An air-driven glove bends each long finger from its back, and this sleeve ties the last two finger bones to the cloth strip above them. The strip is 24 mm wide and 2 mm thick; measured from the middle of its last clip it turns down 12° at 16 mm toward the hand, 36° at 10.75 mm toward the tip and 45° at 30.5 mm, where it closes the end. Fingers are up to 18 mm across at the last joint, the sleeve lies on the skin and goes on over a limp finger, and 90,000 are needed a year.

The sleeve must hold the finger to the strip without a hard edge, and follow the strip's bent line. It is die-cut from 2 mm stretch neoprene, which gives as the limp finger is pushed in.

In section it is a U: a 6 mm flat floor, two corners of 7 mm inside radius, and upright walls that meet the strip's edges. That makes 24 mm outside, the strip's own width, and 20 mm clear. At the last clip it is also 20 mm clear in height, so an 18 mm finger has 2 mm to spare.

The floor rises 2° toward the tip. The rim is cut to the strip's bends, so the walls get lower toward the end and the strip's turned-down tip closes the sleeve. The mouth lies 30 mm behind the clip, for a depth of 57 mm, which reaches under both bones. Flat, the blank is about 57 mm wide at the clip, and all its seams run along the edges.

The part in CadQuery (millimetres):

```python
"""Finger pocket, drawn floor up: zero is the middle of the floor's outside under the last clip, Y points to the fingertip, and the walls
hang toward -Z. On the glove it is turned over, with its floor 24 under the strip's outer face. The tip cap holds the bellows' end, one PITCH past the last clip."""

import math
import cadquery as cq

CLOTH = 2
FOLD_ZONE = 5  # the length of cloth that is drawn bent between two clips
TONGUE = 24
TIP_ROLL, TIP_SLOPE, TIP_RADIUS = 9, 83, 4  # so far past the tip cap's middle the tongue turns down to its pocket's floor, at that angle
POCKET_DEPTH = 24  # at the last clip: 20 clear there, 13 under the tip cap
POCKET_MOUTH = -30  # from the last clip: the pocket is 57 deep
POCKET_FLOOR, POCKET_RISE = 6, 2  # the flat of a pocket's floor, and the degrees by which it rises toward the tip
PITCH = 21.5  # clip to clip, as blown and along the slack cloth
LAND_W = 7.4
FOLDS = 4
ONE_FOLD = 12  # a shared group is bent in its first fold only
CURLED = 36

OUTER = (TONGUE - POCKET_FLOOR) / 2  # the bends between floor and walls
INNER = OUTER - CLOTH


def step(length, slope):
    """A straight stretch toward the fingertip that comes down at that angle."""
    return cq.Vector(0, length * math.cos(math.radians(slope)), -length * math.sin(math.radians(slope)))


def roof():
    """The underside of the cloth over the pocket, from the mouth to below the floor: points over the floor."""
    first = (LAND_W + (PITCH - LAND_W) / FOLDS) / 2
    second = PITCH + PITCH / 2
    roll = TIP_SLOPE - CURLED - POCKET_RISE
    folds = [
        (first, ONE_FOLD, FOLD_ZONE / math.radians(ONE_FOLD) - CLOTH / 2),
        (second, CURLED, FOLD_ZONE / math.radians(CURLED) - CLOTH / 2),
        (2 * PITCH + TIP_ROLL, roll, TIP_RADIUS),
    ]
    points, along, slope = [cq.Vector(0, 0, 0)], -PITCH / 2, POCKET_RISE - ONE_FOLD
    for middle, angle, radius in folds:
        width = math.radians(angle) * (radius + CLOTH / 2)
        chord = 2 * radius * math.sin(math.radians(angle / 4))
        points.append(points[-1] + step(middle - width / 2 - along, slope))
        points.append(points[-1] + step(chord, slope + angle / 4))
        points.append(points[-1] + step(chord, slope + angle * 3 / 4))
        along, slope = middle + width / 2, slope + angle
    points.append(points[-1] + step(4 * PITCH - along, slope))

    # the last clip sits on the flat behind the first fold, square over the floor's zero before the floor rises
    clip = points[3] + step(PITCH - first - FOLD_ZONE / 2, POCKET_RISE)
    shift = step(POCKET_DEPTH - CLOTH, POCKET_RISE - 90) - clip
    return [point + shift for point in points]


UNDER = roof()


def roof_at(height):
    """Where the tongue's rolled tip comes down to that height: the y over the floor."""
    a, b = next(pair for pair in zip(UNDER, UNDER[1:]) if pair[1].z < height)
    return a.y + (b.y - a.y) * (a.z - height) / (a.z - b.z)


def bend_section(share, tip):
    """The cloth's cross section at that share of the bend, from the mouth to the tip."""
    angle = share * math.pi / 2
    corners = [(OUTER, tip), (OUTER, POCKET_MOUTH), (INNER, POCKET_MOUTH), (INNER, tip)]
    return cq.Wire.makePolygon(
        [cq.Vector(POCKET_FLOOR / 2 + r * math.sin(angle), y, r * math.cos(angle) - OUTER) for r, y in corners],
        close=True,
    )


# The rim follows the tongue, whose rolled tip closes the pocket
a, b = next(pair for pair in zip(UNDER, UNDER[1:]) if pair[1].y > POCKET_MOUTH)
tops = [a + (b - a) * ((POCKET_MOUTH - a.y) / (b.y - a.y))]
tops += [p for p in UNDER if p.y > POCKET_MOUTH + 1 and p.z > OUTER + 0.5]

rim = []
for share in (0, 0.2, 0.4, 0.6, 0.8, 1):
    rise = math.cos(share * math.pi / 2)
    rim.append((share, roof_at(OUTER - OUTER * rise + CLOTH / 2 * rise)))

# Floor
floor_end = rim[0][1]
floor = (
    cq.Workplane("XY")
    .center(0, (POCKET_MOUTH + floor_end) / 2)
    .rect(POCKET_FLOOR, floor_end - POCKET_MOUTH)
    .extrude(-CLOTH)
)

# Wall
wall = (
    cq.Workplane("YZ", origin=(TONGUE / 2 - CLOTH, 0, 0))
    .polyline([(POCKET_MOUTH, -OUTER), *[(p.y, -p.z) for p in tops], (rim[-1][1], -OUTER)])
    .close()
    .extrude(CLOTH)
)

# Bend between floor and wall: lofts from one corner of the rim to the next
side = [wall.val()]
for (start, y0), (end, y1) in zip(rim, rim[1:]):
    sections = [bend_section(start + (end - start) * k / 4, y0 + (y1 - y0) * k / 4) for k in range(5)]
    side.append(cq.Solid.makeLoft(sections))

both_sides = cq.Workplane("XY").newObject(side + [solid.mirror("YZ") for solid in side])

result = floor.union(both_sides, tol=1e-3)
```
